A horn's bell must come off by hand for packing, and this ring is the half of the coupling that stays on the horn. Distances run outward from the end of the horn's tube, whose bore is 71 mm there and 68.9 mm at 5 mm inside. The bell's ring has an M76 x 1 internal thread from 4 to 9 mm, a plain 76.2 mm mouth before it, and a flat end face, 80.5 mm across, that should come to rest at 2.5 mm. The bell's sheet begins at 10.6 mm with a 70 mm bore. A knock puts 30 N sideways on the rim, 124 mm beyond the thread. One per horn, 1,000 a year.

The ring has to start easily by hand, pull up square and stay fixed to the tube. It is turned from thick C360 brass tube, which cuts a clean fine thread.

A 5 mm spigot, tapered to follow the tube's bore with 0.05 mm for solder, goes into the tube. A collar 83 mm across and 2.5 mm thick covers the tube's end and gives the bell's ring a square face to stop on. Its rim is rounded for the hand.

The thread runs from 4 to 9 mm, with a relief behind it so that the bell's ring can reach the collar. Ahead of it a plain 74.8 mm nose enters first and lines the two up before the threads meet. The nose ends at 10.5 mm, 0.1 mm short of the bell's sheet.

The 30 N knock makes 3.7 N·m, under 1 N per millimetre round the thread.

CAD program (OpenSCAD, mm):

```openscad
// Male ring.

$fn = 96;

WALL = 0.5;
SOLDER = 0.05;
JOINT = [129, 123];
JOINT_WAY = [2, -3];
// x, y and bend radius; a bend of radius 0 starts where the one before it ends
TAIL = [JOINT, concat(JOINT + JOINT_WAY * 14, 120), [145, -49, 0], [19, -135, 0], [-100, -83, 0], [-145, 46, 0], [-66, 212]];
TAIL_SIZE = [15, 14, 43];
TAPER_POWER = 7;
RING = 83;
RING_BEAD = 1;
RING_THREAD = 76;
RING_PITCH = 1;
SPIGOT_BORE = 67;
RING_BORE = 69;
NOSE_BORE = 70;
RING_SPIGOT = 5;
COLLAR = 2.5;
THREAD_FROM = 4;
THREAD_TO = 9;
RING_NOSE = 10.5;
PILOT_PLAY = 0.1;  // a plain nose and a plain mouth guide the rings before their threads meet

function point(row) = [row[0], row[1]];
function unit(v) = v / norm(v);

// The length of a centre line of straights and arcs, from the point at, before corner i, to its end.
function course_length(rows, at, i = 1) =
    i == len(rows) - 1 ? norm(point(rows[i]) - at) :
    let (
        corner = point(rows[i]),
        way_in = unit(corner - point(rows[i - 1])),
        way_out = unit(point(rows[i + 1]) - corner),
        angle = acos(way_in * way_out),
        reach = rows[i][2] > 0 ? rows[i][2] * tan(angle / 2) : norm(corner - at),
        start = corner - way_in * reach,
        end = corner + way_out * reach
    )
    norm(start - at)
        + angle * PI / 180 * norm(end - start) / (2 * sin(angle / 2))
        + course_length(rows, end, i + 1);

function diameter(size, t) = size[0] + size[1] * t + size[2] * pow(t, TAPER_POWER);

function arc(centre, r, from, to) =
    [for (a = [from : 360 / $fn : to]) centre + r * [cos(a), sin(a)]];

// The spigot in the tail, the collar, the thread with its relief and chamfer, and the plain nose.
function male_ring_outline() =
    let (
        tail_length = course_length(TAIL, JOINT),
        seat = [for (s = [RING_SPIGOT, 0]) diameter(TAIL_SIZE, 1 - s / tail_length) / 2 - WALL - SOLDER],
        thread = RING_THREAD / 2,
        nose = (RING_THREAD - RING_PITCH) / 2 - PILOT_PLAY
    )
    concat(
        [[seat[0], -RING_SPIGOT], [seat[1], 0]],
        // the two rims of the collar
        arc([RING / 2 - RING_BEAD, RING_BEAD], RING_BEAD, -90, 0),
        arc([RING / 2 - RING_BEAD, COLLAR - RING_BEAD], RING_BEAD, 0, 90),
        [
            [thread - RING_PITCH, COLLAR],
            [thread - RING_PITCH, THREAD_FROM],
            [thread, THREAD_FROM],
            [thread, THREAD_TO - thread + nose],
            [nose, THREAD_TO],
            [nose, RING_NOSE - 0.3],
            [nose - 0.3, RING_NOSE]
        ]
    );

module male_ring() {
    rotate_extrude($fn = 360)
        polygon(concat(
            [[SPIGOT_BORE / 2, -RING_SPIGOT]],
            male_ring_outline(),
            [[NOSE_BORE / 2, RING_NOSE], [RING_BORE / 2, 0]]
        ));
}

male_ring();
```
